A flat motor drives a robot's wrist through a toothed belt. It needs a mount that lets the belt be tensioned.

Datum: motor axis and the tops of four posts in the forearm; x along the belt.

- Posts: 10 mm diameter, M3 threads, at (±10, ±28).
- Motor, standing on top with its shaft down: 45 mm diameter, 18.5 mm long; pilot 19 mm diameter and 1.5 mm high; three M3 threads, 5 mm deep, on a 28 mm circle, one of them on +x.
- The forearm's lid is 21 mm above the posts.
- The motor's pulley, 18 mm diameter, ends 0.5 mm below the post tops.
- Tensioning: 1.5 mm either way along x.
- Belt pull: 21 N at peak torque, besides preload; the belt's middle runs 5 mm below the post tops.
- 600 a year.

Height picks the thickness. The motor takes 18.5 of the 21 mm under the lid, so the plate can be 2.5 mm at most. The 1.5 mm pilot must end inside it, or it would come near the pulley. A sheet of 2 mm meets both and leaves 0.5 mm under the lid.

It is a flat blank of 5052, 34 x 66 mm, widened to a 38 mm circle in the middle so that metal surrounds the motor's screws. The laser cuts every feature and nothing is bent. The belt pulls along the sheet, but 6 mm below the sheet's middle, so it also tips the motor. With preload, allow 50 N: 50 x 6 = 300 N mm, half of it to the posts on each side. That twists the 34 x 2 mm section with 3 x 150 / (34 x 2²) = 3.3 MPa, which is little for 5052.

A 19.2 mm hole centres the motor on its pilot, and three 3.4 mm holes take its screws from below, clear of the pulley. The four post holes are slots with 1.5 mm of travel either way. Their screws stand outside the motor's rim, so a key reaches them with the motor in place.

CAD program (CadQuery, mm):

```python
"""Wrist motor plate."""

import cadquery as cq

CLEARANCE = {2: 2.4, 2.5: 2.9, 3: 3.4, 4: 4.5, 5: 5.5}  # ISO 273 medium

BELT_SLACK = 1.5  # each motor slides so far either way
pilot, circle, screws, thread = 19, 28, 3, 3
plate_t = 2
motor_feet = (10, 28)

x, y = motor_feet
plate = (
    cq.Workplane("XY")
    .rect(2 * x + 14, 2 * y + 10)
    .extrude(plate_t)
    .edges("|Z")
    .fillet(3)
    .union(cq.Workplane("XY").circle(circle / 2 + 5).extrude(plate_t))
    .faces(">Z")
    .workplane(origin=(0, 0, 0))
    .hole(pilot + 0.2)
    .polarArray(circle / 2, 0, 360, screws)
    .hole(CLEARANCE[thread])
    .rarray(2 * x, 2 * y, 2, 2)
    .slot2D(2 * BELT_SLACK + CLEARANCE[3], CLEARANCE[3])
    .cutThruAll()
)

result = plate
```
